On top of a display robot a slim mast turns slowly, at no more than 35 rpm, and needs a yellow open ring as its antenna, about 30 mm across with its mouth looking out square to the mast. The mast is a standard cross axle, 4.8 mm across with 1.82 mm arms, and comes up from below, leaning 9.5 degrees back from upright. There are about 64 mm between its top end and the roof of the display case. The little motor below stalls at 0.013 N m, so the ring should be light and balanced about the mast. Hands will brush against it. One is made this year.

The ring is an open shell, 32 mm across at its mouth and 18.5 mm deep, that narrows in a curve to 25.2 mm at the back. With a wall of 1.5 mm it weighs about 3 g. The mast's line passes through its axis, 8 mm behind the mouth and 10.5 mm before the back edge, so it is nearly balanced.

A round neck of 7.4 mm reaches down from the shell and takes the mast in a blind cross socket 6 mm deep. The socket is drawn 0.06 mm tight on the mast's arms, which carries the motor's small torque and lets the ring be pulled off. Powder printing can miss a slot's width by 0.2 mm, so the socket is tried on an axle before painting: a tight one is filed, and for a loose one the ring is printed again with a narrower slot. A 2 mm fillet blends neck and shell, where a knock would bend it most.

One double-curved piece doesn't pay for a mould. It is printed in PA12 powder, which bends before it breaks, and painted yellow with the socket masked.

CAD program (CadQuery, mm):

```python
"""Antenna ring."""

import cadquery as cq

M = 8.0                                   # one module: the pitch of holes and studs
BEAM_W = 7.4
LEAD_IN = 0.3                             # how far the socket's mouth flares on each flank; on the tips it is half of that
AXLE_D = 4.8
GRIP_ARM = 1.76                           # the width of the socket's slots, 0.06 less than the mast's arms of 1.82
CROSS_D = AXLE_D                          # a cross hole grips the arms' flanks, not their tips
RING_R, RING_BACK_R, RING_FRONT, RING_BACK, RING_NECK, RING_WALL = 16.0, 12.6, 8.0, 10.5, 21.0, 1.5
NECK_BLEND, NECK_GRIP = 2.0, 6.0


def cross_socket(depth, slot=GRIP_ARM):
    """A cross hole from a face at the origin along Z. Its mouth flares on tips and flanks, and turns an axle that comes 7 degrees off into line."""
    flare, arm, r = min(depth / 4, 1), slot / 2, CROSS_D / 2
    outline = [(-arm - LEAD_IN, 0), (arm + LEAD_IN, 0), (arm, flare), (arm, depth), (-arm, depth), (-arm, flare)]
    slot_x = cq.Workplane("XZ").polyline(outline).close().extrude(M, both=True)
    slot_y = cq.Workplane("YZ").polyline(outline).close().extrude(M, both=True)
    tips = (
        cq.Workplane("XZ")
        .polyline([(0, 0), (r + LEAD_IN / 2, 0), (r, flare), (r, depth), (0, depth)])
        .close()
        .revolve(360, (0, 0, 0), (0, 1, 0))
    )
    return slot_x.union(slot_y).intersect(tips)


def ring_room(wall):
    return (
        cq.Workplane("XZ")
        .moveTo(RING_R - wall, RING_FRONT)
        .threePointArc((RING_R - wall - 1.2, -3), (RING_BACK_R - wall, -RING_BACK))
        .lineTo(0, -RING_BACK)
        .lineTo(0, RING_FRONT)
        .close()
        .revolve(360, (0, 0, 0), (0, 1, 0))
    )


def make_antenna_ring():
    """Its mouth looks along +Z; its neck, along -Y, grips the mast."""
    neck = (
        cq.Workplane("XZ", origin=(0, -(RING_R - 3), 0))
        .circle(BEAM_W / 2)
        .extrude(RING_NECK - RING_R + 3)
    )
    socket = (
        cross_socket(NECK_GRIP)
        .rotate((0, 0, 0), (1, 0, 0), -90)
        .translate((0, -RING_NECK, 0))
    )
    # the seam where the neck meets the ring
    seam = cq.selectors.BoxSelector(
        (-BEAM_W, -RING_NECK + 1, -BEAM_W), (BEAM_W, -RING_R + 3, BEAM_W), boundingbox=True
    )
    return (
        ring_room(0)
        .union(neck)
        .edges(seam)
        .fillet(NECK_BLEND)
        .cut(ring_room(RING_WALL))
        .cut(socket)
    )


result = make_antenna_ring()
```
